The rear shield closes a robot servo motor behind its stator and carries bearing and holding brake; 20,000 a year. Datum: stator's rear face; z rearward, y up, mm.
- Stator: 153 square, recess 135×3.5, winding 129 across to z 17.1; two 4 mm pins, 7 proud, at ±(71.5, 14).
- Four M8 tie screws at (31.5, 66) and every 90°, heads at z 64.
- Brake: 100 across, back at z 54, pilot 42, three M5 on radius 40 from 90°, 22 Nm.
- Bearing: 47×14, rear face at z 71.2; retainer: three M4 on radius 30 from 30°.
- Cover at z 80: spigot 100×4.5, O-ring 100×2, four M6 at (−31.5, 66) and every 90°.
- Connector at (−13.5, 77), z 24: opening 16, four M3 on 22.6 centres.
- Earth screw M4 at (−20, 36), z 62.5; lead hole 8 at (41, 0).
- IP65; 16 mm key path at radius 82.5, 45°.

So many seats at different depths suit a casting: A380, die-cast with walls of about 4.5 mm and draft, then machined at fits, faces and holes.

The section swells into lobes for the tie and cover screws and dips at 45° for the key. Notches sink the tie heads to z 64, each on a 14 mm spot face. Inside, the tie bosses run 3 mm past the front face and are turned to 134.9 mm, so they centre the shield in the stator's recess. The same bosses are bored to 130.5 mm down to z 19, which clears the winding by 0.75 mm.

The floor steps forward round the bearing, so brake and bearing share one wall. Brake pilot and bearing bore lie on one axis. At 22 Nm each brake screw sees 22,000 / 40 / 3 = 183 N, which clamping friction carries. A 12 mm spot face gives the earth lug bare metal, and a milled pad seats the connector.

The part in CadQuery (millimetres):

```python
"""Rear shield."""

import math
import cadquery as cq

FLANGE = 155
LOBE_X, LOBE_Y, LOBE_R, FLANK_ANGLE, VALLEY_R = 31.5, 66, 10.5, 26, 12
BODY_HALF = LOBE_Y + LOBE_R
FRONT_L = 35
STACK_L = 76
REAR_L = 80
REAR_Z = FRONT_L + STACK_L
WALL, STOCK, CORE_DRAFT, BOSS_DRAFT, CAST_R = 4.5, 0.6, 1.2, 3, 1.5
REAR_DRAFT = 1.45
REAR_PROUD = 0.1
PARTING_STEP, PARTING_BAND = 0.3, 2  # the band that each casting has along its parting line
REAR_STUB = (18, 30, 3.5)
LEAD_IN = 0.5
SPIGOT_D = 135
SPIGOT_H = 3
SPIGOT_PLAY = 0.1
TIE_SEAT = 64
TIE_NOTCH_R = 7.5
TIE_BOSS_R = 8
TIE_SPOT, EARTH_SPOT, SPOT_STOCK = 14, 12, 0.4  # bare spot faces under the tie screws and the earth lug
EARTH_PIN_D = 4
EARTH_PIN_OUT = 7
EARTH_PIN_AT = (71.5, 14)
PIN_BOSS_D = 8
TAP_DRILL = {3: 2.5, 4: 3.3, 5: 4.2, 6: 5, 8: 6.8}
PITCH = {3: 0.5, 4: 0.7, 5: 0.8, 6: 1, 8: 1.25}
CLEARANCE = {3: 3.4, 4: 4.5, 5: 5.5, 6: 6.6, 8: 9}
M4_THREAD = 9
M6_THREAD = 13
DRILL_POINT = 140
RIB_T = 4
REAR_FLOOR, WELL_D, WELL_Z, BRAKE_SEAT, BRAKE_PILOT = 75, 100, 71, 54, 42
WINDING_ROOM, WINDING_ROOM_Z = 130.5, 19  # the tie bosses are bored true to the spigot, clear of coil former and connection ring
REAR_BEARING, REAR_BEARING_PROUD = (20, 47, 14), 0.2  # 6204; the retainer still clamps one that is 0.12 narrower
REAR_BEARING_SEAT = WELL_Z + REAR_BEARING_PROUD - REAR_BEARING[2]
RETAINER_R = 30
BRAKE_SCREW_R = 40
REBATE_D = 105.4
REBATE_H = 1.55
EARTH_AT, EARTH_Z, LEAD_HOLE_AT, LEAD_HOLE = (-20, 36), 62.5, (41, 0), 8  # the sensor's plug passes the lead hole
POWER_PAD, POWER_PAD_R = (-31, 7.5, 43), 3  # from x, to x, length
POWER = dict(x=-13.5, y=77, z=135)
PLUG_CENTRES = 22.6
PLUG_OPENING = 16
PLUG_OPENING_DEPTH = 14
PLUG_THREAD_DEPTH = 5.5


def turned(point, degrees):
    c, s = math.cos(math.radians(degrees)), math.sin(math.radians(degrees))
    return point[0] * c - point[1] * s, point[0] * s + point[1] * c


def ring(point, count, start=0):
    return [turned(point, start + 360 * k / count) for k in range(count)]


def slope(length, degrees):
    return length * math.tan(math.radians(degrees))


TIES, COVER_SCREWS = ring((LOBE_X, LOBE_Y), 4), ring((-LOBE_X, LOBE_Y), 4)
RETAINER_SCREWS = ring((RETAINER_R, 0), 3, 30)
BRAKE_SCREWS = ring((BRAKE_SCREW_R, 0), 3, 90)
REAR_PINS = ring(EARTH_PIN_AT, 2)
PLUG_SCREWS = ring((PLUG_CENTRES / 2, PLUG_CENTRES / 2), 4)


def at(points, tool):
    """A copy of the tool at each point."""
    return tool.newObject([tool.val().moved(cq.Location((x, y, 0))) for x, y in points])


def around(count, tool, start=0):
    """Copies of the tool, turned about the z axis."""
    return tool.newObject([tool.val().rotate((0, 0, 0), (0, 0, 1), start + 360 * k / count) for k in range(count)])


def polygon(points):
    return cq.Face.makeFromWires(cq.Wire.makePolygon([cq.Vector(p) for p in points], close=True))


def rounded(face, radius, points):
    """The face with its corners at these points rounded."""
    corners = [v for v in face.Vertices() if any((v.Center() - cq.Vector(p)).Length < 1e-5 for p in points)]
    return face.fillet2D(radius, corners)


def round_body(points, radius=0, corners=()):
    """The round body with this (r, z) outline, with the listed corners rounded."""
    points = [(r, 0, z) for r, z in points]
    section = polygon(points)
    if corners:
        section = rounded(section, radius, [points[k] for k in corners])
    return cq.Workplane("XZ").add(section.outerWire()).toPending().revolve(360, (0, 0, 0), (0, 1, 0))


def drafted(section, z0, z1, angle):
    """The section at z0, drawn to z1 and narrowing on its way; section(inset) gives it drawn in by inset."""
    near = section(0).outerWire().moved(cq.Location((0, 0, z0)))
    far = section(slope(abs(z1 - z0), angle)).outerWire().moved(cq.Location((0, 0, z1)))
    return cq.Workplane(obj=cq.Solid.makeLoft([near, far], True))


def pin(d, z0, z1, angle=BOSS_DRAFT):
    """A boss or core pin, d across at z0, narrowing to z1."""
    return round_body([(0, z0), (d / 2, z0), (d / 2 - slope(abs(z1 - z0), angle), z1), (0, z1)])


def drill_depth(size, thread):
    return thread + 2.5 * PITCH[size]


def tapped(size, thread, face, way):
    """A blind tapped hole that enters at z = face and runs along way (1 or -1)."""
    r, depth = TAP_DRILL[size] / 2, drill_depth(size, thread)
    points = [(0, -1), (size / 2, -1), (size / 2, thread), (r, thread), (r, depth), (0, depth + slope(r, 90 - DRILL_POINT / 2))]
    return round_body([(x, face + way * z) for x, z in points])


def pin_hole(face, way):
    """A shield's hole for an earth pin."""
    r, depth = EARTH_PIN_D / 2, EARTH_PIN_OUT + 1
    points = [(0, -1), (r, -1), (r, depth), (0, depth + slope(r, 90 - DRILL_POINT / 2))]
    return round_body([(x, face + way * z) for x, z in points])


def pin_boss(root, mouth, angle):
    return pin(PIN_BOSS_D + 2 * slope(abs(mouth - root), angle), root, mouth, angle)


def outline_corners(inset=0.0):
    """Lobe, valley, lobe, and so on round the body."""
    c, s = turned((1, 0), FLANK_ANGLE)
    side, flat = LOBE_X * c + LOBE_Y * s + LOBE_R - inset, BODY_HALF - inset
    corner, valley = (side - flat * s) / c, side / (c + s)
    return [turned(p, 90 * k) for k in range(4) for p in ((flat, corner), (valley, valley), (corner, flat))]


def outline(inset=0.0):
    """The body's section, drawn in by inset."""
    corners = outline_corners(inset)
    valleys = corners[1::3]
    lobes = corners[0::3] + corners[2::3]
    return rounded(rounded(polygon(corners), LOBE_R - inset, lobes), VALLEY_R + inset, valleys)


def shield_room(inset=0.0):
    """A shield's hollow at its mouth, with a boss for each tie screw, drawn in by inset."""
    r = TIE_BOSS_R + inset
    boss = cq.Face.makeFromWires(cq.Wire.makeCircle(r, cq.Vector(*TIES[0]), cq.Vector(0, 0, 1)))
    bosses = [boss.rotate((0, 0, 0), (0, 0, 1), 90 * k) for k in range(4)]
    room = outline(WALL + inset).cut(*bosses).Faces()[0]
    # The corners where the bosses meet the wall
    corners = [v for v in room.Vertices() if any(abs((v.Center() - cq.Vector(*p)).Length - r) < 1e-4 for p in TIES)]
    return room.fillet2D(3 - inset, corners)


def spigot_lugs(start):
    """The tie bosses run on past a shield's face, where they are turned to the stack's recess."""
    face = cq.Workplane("XY", origin=(0, 0, start))
    disc = cq.Workplane("XY", origin=(0, 0, start)).circle(SPIGOT_D / 2 + STOCK).extrude(-SPIGOT_H)
    return face.pushPoints(TIES).circle(TIE_BOSS_R).extrude(-SPIGOT_H).intersect(disc)


def spigot_cut(face, way):
    r = (SPIGOT_D - SPIGOT_PLAY) / 2
    points = [(r, 0), (FLANGE, 0), (FLANGE, 5), (55, 5), (55, SPIGOT_H), (r - LEAD_IN, SPIGOT_H), (r, SPIGOT_H - LEAD_IN)]
    return round_body([(x, face + way * z) for x, z in points])


def notch(radius, side):
    """The room for a screw's head in the lobe right (side 1) or left (-1) of the top flat: one wall square to the flat, one to the flank."""
    def section(inset):
        r = radius - inset
        root = (-r, -r * math.tan(math.radians(45 + FLANK_ANGLE / 2)))
        reach = turned((45, 0), FLANK_ANGLE)
        points = [root, (root[0] + reach[0], root[1] + reach[1]), (root[0] + reach[0], 30), (-r, 30)]
        points = [(side * (LOBE_X + x), LOBE_Y + y) for x, y in points]
        return rounded(polygon(points[::side]), r, points[:1])
    return section


def plan(x0, x1, y0, y1, radius=0):
    """A rectangle, with its corners rounded if it has a radius."""
    def section(inset):
        left, right, low, high = x0 + inset, x1 - inset, y0 + inset, y1 - inset
        points = [(left, low), (right, low), (right, high), (left, high)]
        return rounded(polygon(points), radius - inset, points) if radius else polygon(points)
    return section


def top_pad(size, height, start, angle, radius):
    """A low pad on a casting's top flat, from the parting line at start; its far corners have the radius."""
    pad = drafted(plan(*size[:2], BODY_HALF - 3, height), start, max(start, 0) + size[2], angle)
    return pad.faces(">Z").edges("|Y").fillet(radius)


def pad_plane(plug, start):
    """The seat of a connector on the casting that begins at start."""
    return cq.Plane(origin=(plug["x"], plug["y"], plug["z"] - start), xDir=(1, 0, 0), normal=(0, 1, 0))


def rear_casting():
    mouth, back, plateau = -STOCK, REAR_L + STOCK, WELL_Z - WALL
    room = drafted(shield_room, mouth, REAR_FLOOR, CORE_DRAFT).faces(">Z").edges().fillet(1.2)
    # The floor steps forward round the bearing, and carries the brake on three bosses
    well, boss = WELL_D / 2 + WALL, REAR_BEARING[1] / 2 + WALL
    room = room.cut(round_body(
        [(0, REAR_L), (well + 7, REAR_L), (well + 1, REAR_FLOOR - 1), (well + 0.5, plateau), (boss + 0.7, plateau), (boss, BRAKE_SEAT - STOCK), (0, BRAKE_SEAT - STOCK)],
        CAST_R, (2, 3, 4)))
    room = room.cut(at(BRAKE_SCREWS, pin(13, WELL_Z, BRAKE_SEAT - STOCK)))
    rib = plan(boss + 4 - 7, boss + 4 + 7, -RIB_T / 2, RIB_T / 2)
    room = room.cut(around(3, drafted(rib, WELL_Z, BRAKE_SEAT + 2, BOSS_DRAFT), 90))
    room = room.cut(at(RETAINER_SCREWS, pin(9, WELL_Z, BRAKE_SEAT + 2)))
    room = room.cut(around(4, drafted(notch(TIE_NOTCH_R + WALL, 1), REAR_L, TIE_SEAT - WALL, 2)))
    room = room.cut(around(4, drafted(notch(7.5, -1), REAR_L, REAR_L - 21, 2)))
    # Ribs for the connector's screws, and a boss for the earth lug
    for side in (-1, 1):
        x = POWER["x"] + side * PLUG_CENTRES / 2
        room = room.cut(drafted(plan(x - 4.5, x + 4.5, POWER["y"] - 10.5, FLANGE, 4), REAR_L, 7, CORE_DRAFT))
    room = room.cut(at([EARTH_AT], pin(10, WELL_Z, EARTH_Z - SPOT_STOCK)))
    room = room.cut(at(REAR_PINS, pin_boss(REAR_L, mouth - 1, CORE_DRAFT)))

    pilot, seat, well = BRAKE_PILOT / 2 - STOCK, REAR_BEARING[1] / 2 - STOCK, WELL_D / 2 - STOCK
    return (
        drafted(lambda inset: outline(inset - REAR_PROUD), mouth, back, REAR_DRAFT)
        .union(drafted(lambda inset: outline(inset - REAR_PROUD - PARTING_STEP), mouth, PARTING_BAND, REAR_DRAFT))
        .union(top_pad(REAR_STUB, BODY_HALF + REAR_PROUD + PARTING_STEP, mouth, REAR_DRAFT, 1.2))
        .union(top_pad(POWER_PAD, POWER["y"] + 2 * STOCK, mouth, 1, POWER_PAD_R))
        .cut(room)
        .union(spigot_lugs(mouth))
        .cut(around(4, drafted(notch(TIE_NOTCH_R + 0.3, 1), back, TIE_SEAT + SPOT_STOCK, 2.5)))
        .cut(round_body(
            [(0, BRAKE_SEAT - STOCK), (pilot - 0.2, BRAKE_SEAT - STOCK), (pilot + 0.1, REAR_BEARING_SEAT + STOCK), (seat - 0.4, REAR_BEARING_SEAT + STOCK), (seat + 0.25, WELL_Z + STOCK),
             (well - 0.3, WELL_Z + STOCK), (well + 0.2, back), (0, back)], 0.8, (3, 5)))
        .cut(at(TIES, pin(8.4, mouth, TIE_SEAT / 2 - 2, 1.8)))
        .cut(at(TIES, pin(8.4, TIE_SEAT + SPOT_STOCK, TIE_SEAT / 2 + 2, 1.8)))
        .cut(at(COVER_SCREWS, pin(4.6, back, REAR_L - 14, 2.5)))
        .cut(at(BRAKE_SCREWS, pin(5, WELL_Z + STOCK, BRAKE_SEAT + 2, 2.5)))
    )


def plug_seat(plug, start):
    """What is milled and drilled away for a connector."""
    cut = (
        cq.Workplane("XY").rect(80, 80).extrude(4)
        .union(cq.Workplane("XY").circle(PLUG_OPENING / 2).extrude(-PLUG_OPENING_DEPTH))
        .union(at(PLUG_SCREWS, tapped(3, PLUG_THREAD_DEPTH, 0, -1)))
    )
    return cq.Workplane(obj=cut.val().moved(pad_plane(plug, start).location))


pilot, seat, well = BRAKE_PILOT / 2, REAR_BEARING[1] / 2, WELL_D / 2
shield = (
    rear_casting()
    .cut(spigot_cut(0, -1))
    .cut(pin(WINDING_ROOM, -SPIGOT_H, WINDING_ROOM_Z, 0))
    .cut(round_body(
        [(0, BRAKE_SEAT - 2), (48, BRAKE_SEAT - 2), (48, BRAKE_SEAT), (pilot + LEAD_IN, BRAKE_SEAT), (pilot, BRAKE_SEAT + LEAD_IN), (pilot, REAR_BEARING_SEAT), (seat, REAR_BEARING_SEAT),
         (seat, WELL_Z - LEAD_IN), (seat + LEAD_IN, WELL_Z), (well, WELL_Z), (well, REAR_L - REBATE_H - 0.3), (well + 0.3, REAR_L - REBATE_H),
         (REBATE_D / 2, REAR_L - REBATE_H), (REBATE_D / 2, REAR_L), (FLANGE, REAR_L), (FLANGE, REAR_L + 2), (0, REAR_L + 2)]))
    .cut(at(TIES, pin(CLEARANCE[8], 0, TIE_SEAT, 0)))
    .cut(at(TIES, pin(TIE_SPOT, TIE_SEAT, REAR_L, 0)))
    .cut(at(REAR_PINS, pin_hole(0, 1)))
    .cut(at(BRAKE_SCREWS, pin(CLEARANCE[5], BRAKE_SEAT, WELL_Z, 0)))
    .cut(at([LEAD_HOLE_AT], pin(LEAD_HOLE, WELL_Z - WALL - 1, WELL_Z, 0)))
    .cut(at(COVER_SCREWS, tapped(6, M6_THREAD, REAR_L, -1)))
    .cut(at(RETAINER_SCREWS, tapped(4, M4_THREAD, WELL_Z, -1)))
    .cut(at([EARTH_AT], pin(4, EARTH_Z, WELL_Z, 0)))
    .cut(at([EARTH_AT], pin(EARTH_SPOT, EARTH_Z - 1, EARTH_Z, 0)))
    .cut(plug_seat(POWER, REAR_Z))
)

result = shield
```
